Six transistors on a motor drive's circuit board give off 5 W, which has to reach the aluminium housing floor, 29.6 mm below the board's underside. The floor offers two M3 threads, 7 mm deep and 26 mm apart, for M3 x 12 screws; an insulating pad 1.3 mm thick, 44 x 12 mm and rated 3 W/mK, goes against that underside, below the transistors, and should be lightly squeezed. Taking the point between the threads as datum, the round housing wall (57.5 mm radius, but 57.2 mm in its lowest 1.5 mm and 57 mm at the silicone gasket on top of it) has its centre 46 mm inboard, and a lower circuit board is cut away for 23 mm to either side and 7 mm inboard. The yearly need is 3,000.

A solid bar of aluminium is the shortest way for the heat. The block is sawn from 6061 flat bar, faced on both sides and drilled.

It is 44 x 12 mm, the size of the pad, and keeps 1 mm from the lower board and, at its corners, at least 0.7 mm from the round wall and 0.5 mm from the gasket. At 28.5 mm high it leaves 1.1 mm for the 1.3 mm pad, a light squeeze of 0.2 mm.

Screws through the full height would be long, so each hole is bored out to 6 mm from above, down to 7.2 mm from the floor. An M3 x 12 then engages 4.8 mm of thread, and its head lies far below the pad.

The bores leave about 470 mm² of metal. Five watts lose 5 × 0.0285 / (167 × 0.00047) = 1.8 K in the block and about 4 K in the pad.

The model, in OpenSCAD:

```openscad
// Heat block. Leads the 5 W of the drive's six transistors into the housing.

$fn = 96;
eps = 0.05;

// under the six transistors
thick = 12;
length = 44;
height = 28.5;
screw_y = 13;
seat = 7.2;

screw_clear = 3.4;
head_d = 6;

module screw_hole() {
    translate([0, 0, -eps])
        cylinder(d = screw_clear, h = height + 2 * eps);
    translate([0, 0, seat])
        cylinder(d = head_d, h = height - seat + eps);
}

difference() {
    translate([-thick / 2, -length / 2, 0])
        cube([thick, length, height]);
    for (side = [-1, 1])
        translate([0, side * screw_y, 0])
            screw_hole();
}
```
